A caretaker on a ladder tightens an M10 clamp screw by hand, and this is the handle he turns. It passes through a cross hole of 8.2 mm in the screw's head, which is 16 mm in diameter.

A plate lies 22 mm above the screw's axis, so a long handle can't go all the way round. It has to slide through the head to the other side and carry on. It must not fall out at either end, yet it has to be fitted after the screw is made; an M5 x 8 button head screw, 9.5 mm across its head, is available as one of the stops. Allow for 100 N from a strong hand at the tip. Rain and gloves are normal. Quantity: 60 a year.

The hole sets the diameter: 8 mm slides freely in 8.2. One end has a turned collar 9 mm in diameter and 3 mm long, which cannot pass. The other end stays plain, goes through the head, and then takes the M5 screw in a thread 10 mm deep.

At 57 mm overall, 38 mm stands out of the head when the collar touches it, so the hand works 46 mm from the screw's axis. The short side then reaches only 8 + 3 = 11 mm from the axis and passes under the plate at 22 mm. With 100 N at the tip, bending at the head is 100 x 38 / 50.3 = 76 MPa, which is mild for steel.

It is one turning job from bar. Free-cutting steel machines quickly, and zinc plating keeps off the rust.

The part in CadQuery (millimetres):

```python
"""Tommy bar."""

import cadquery as cq

BAR_D = 8
BAR_L = 57
BAR_END_D = 9
BAR_END_L = 3
BAR_TAP = 10


def turned(profile):
    """A solid turned about z from its profile (radius, z)."""
    return cq.Workplane("XZ").polyline(profile).close().revolve(360, (0, 0), (0, 1))


end = BAR_END_L - BAR_L
bar = (
    turned([(0, 0), (BAR_D / 2 - 0.3, 0), (BAR_D / 2, -0.3), (BAR_D / 2, end), (BAR_END_D / 2, end), (BAR_END_D / 2, -BAR_L), (0, -BAR_L)])
    .faces(">Z")
    .workplane(origin=(0, 0, 0))
    .hole(2 * 2.5, BAR_TAP)
)

result = bar
```
